The start of a transformer's primary lies at the bottom of the coil's innermost layer, and its terminal is above the top. Design the conductor between them: 208 A continuous, 900 a year.

Datum: the axis of the coil's rounded front corner, at the coil's top end. The conductor rises in an air duct between an insulating barrier of radius 40 and the winding at radius 50, 16° round from straight ahead. It will be wrapped in 0.5 mm tape, and the wrapped bar must fit the duct.

The first turn is four strands, 30 high together, starting 366.5 below the top. They are welded to the conductor.

The terminal has a flat top, 28 high and 32 wide, which begins 123 forward of the axis. Its middle lies 30 or 45 to the side, depending on the coil. Live links cross overhead with their undersides at 61; keep the conductor's metal at least 25 from them through air.

A flat bar in a curved duct is limited at its outer corners. With 8 mm thickness, and its wrapped back on the 40 mm barrier, the wrapped corners of an 18 mm wide bar reach √(49² + 9.5²) = 49.9 mm. That just fits inside the 50 mm winding, so 18 x 8 mm is as wide as it can be. It carries 208 / 144 = 1.44 A/mm².

The metal is 1350 aluminium, which welds to the strands and bends cold. The bar is cut to length and bent square once, with a 12 mm inside radius.

The upright leg starts level with the bottom of the first turn, so all four strands land on it. The top leg is 112 mm long. It keeps the 16° direction, which carries it sideways towards the terminal without a second bend, and it overlaps the terminal's top by about 24 mm. Its upper face is 36 mm above the coil, 25 mm below the links.

The model, in CadQuery:

```python
"""Primary lead. From turn 1 at the bottom of the primary's inner face, up the duct beside the barrier and out over the coil to its terminal.

The origin is the middle of the bar's back, level with the coil's top end and 40.5 from the corner's axis; -X points 16 degrees round from straight ahead.
"""

import cadquery as cq

BUS, BUS_R = 8, 12  # aluminium leads, links and pads
COIL_H = 380
HV_TURNS = 42
HV_LAYERS = 4
TURN_PITCH = 31
INNER_LAYER_H, BALANCE = (HV_TURNS / HV_LAYERS + 1) * TURN_PITCH, 1.75
LOWER_TIP = (COIL_H - INNER_LAYER_H) / 2 + BALANCE  # from the coil's lower end up to the bottom of the first turn
HV_LEAD_DEPTH = COIL_H - LOWER_TIP
HV_LEAD_W = 18
HV_LEAD_REACH = 112
LOW_RISE = 36

bar = (
    cq.Workplane("XZ")
    .polyline([
        (0, -HV_LEAD_DEPTH),
        (0, LOW_RISE),
        (-HV_LEAD_REACH, LOW_RISE),
        (-HV_LEAD_REACH, LOW_RISE - BUS),
        (-BUS, LOW_RISE - BUS),
        (-BUS, -HV_LEAD_DEPTH),
    ])
    .close()
    .extrude(HV_LEAD_W / 2, both=True)
)

# the bend, inside and outside
bar = bar.edges("|Y").edges(cq.selectors.NearestToPointSelector((-BUS, 0, LOW_RISE - BUS))).fillet(BUS_R)
bar = bar.edges("|Y").edges(">X").edges(">Z").fillet(BUS_R + BUS)

result = bar
```
